A 50 W motor, used at 30 W and 7,000 rpm, drives a milling spindle through a round polyurethane belt, 2.5 thick, and this is the pulley on the motor. The spindle's pulley has a pitch diameter of 20 and must turn 1.5 times as fast. The motor's shaft points down; it is 8 across, with two flats 0.5 deep and 90 degrees apart along its last 15. The belt runs 16.4 above the shaft's end. The motor's boss begins 11 above the belt, and the other pulley leaves 24.5 of radius free, or 23.5 with the motor slid fully toward it to slacken the belt. Chips may get in. The need is 200 a year.

Speeding up by 1.5 from a 20 mm pulley sets the pitch diameter at 30. The groove's floor is then 27.5 across for a 2.5 cord. The groove is 3.6 wide with a round floor, so the belt seats itself, and the rim, 33 across, keeps it in.

At 7,000 rpm, 30 W is 0.041 N m. Two M3 set screws on the shaft's flats hold that easily: at 3.5 from the axis it is 12 N. They can't go through the rim, where they would meet the belt, so a hub 20 across and 6 high sits below it, level with the flats. The hub is thick enough to hide screws 6 long.

The rim is 10 high and ends 6 under the motor's boss. Aluminium is light on a motor's shaft, and the pulley is turned from bar with bore and groove on one axis; the screw holes are cross-tapped afterwards.

The model, in CadQuery:

```python
"""Motor pulley; the hub's lower face lies on z = 0, 5.4 above the shaft's end."""

import cadquery as cq

SHANK_D = 8
MOTOR_PITCH_D = 30
BELT_D = 2.5  # the thickest cord that the spindle's pulley may bend
PULLEY_RIM_H = 10
PULLEY_HUB_D = 20
PULLEY_HUB_H = 6
GROOVE_W = 3.6
PULLEY_RIM_OVER, PULLEY_CHAMFER, PULLEY_SET_TURNS = 3, 0.3, (-45, 45)  # the rim's diameter over the pitch diameter

pitch_d = MOTOR_PITCH_D

middle = PULLEY_HUB_H + PULLEY_RIM_H / 2
wheel = (
    cq.Workplane("XY")
    .circle(PULLEY_HUB_D / 2)
    .extrude(PULLEY_HUB_H)
    .faces(">Z")
    .workplane()
    .circle((pitch_d + PULLEY_RIM_OVER) / 2)
    .extrude(PULLEY_RIM_H)
    .faces(">Z")
    .workplane()
    .hole(SHANK_D)
    .faces("<Z or >Z")
    .edges()
    .chamfer(PULLEY_CHAMFER)
)

groove = (
    cq.Workplane("XZ")
    .pushPoints([((pitch_d - BELT_D) / 2 + GROOVE_W, middle)])
    .slot2D(2 * GROOVE_W, GROOVE_W)
    .revolve(360, (0, 0, 0), (0, 1, 0))
)
wheel = wheel.cut(groove)

set_hole = cq.Workplane("XZ", origin=(0, 0, PULLEY_HUB_H / 2)).circle(3 / 2).extrude(PULLEY_HUB_D)
for turn in PULLEY_SET_TURNS:
    wheel = wheel.cut(set_hole.rotate((0, 0, 0), (0, 0, 1), turn))

result = wheel
```
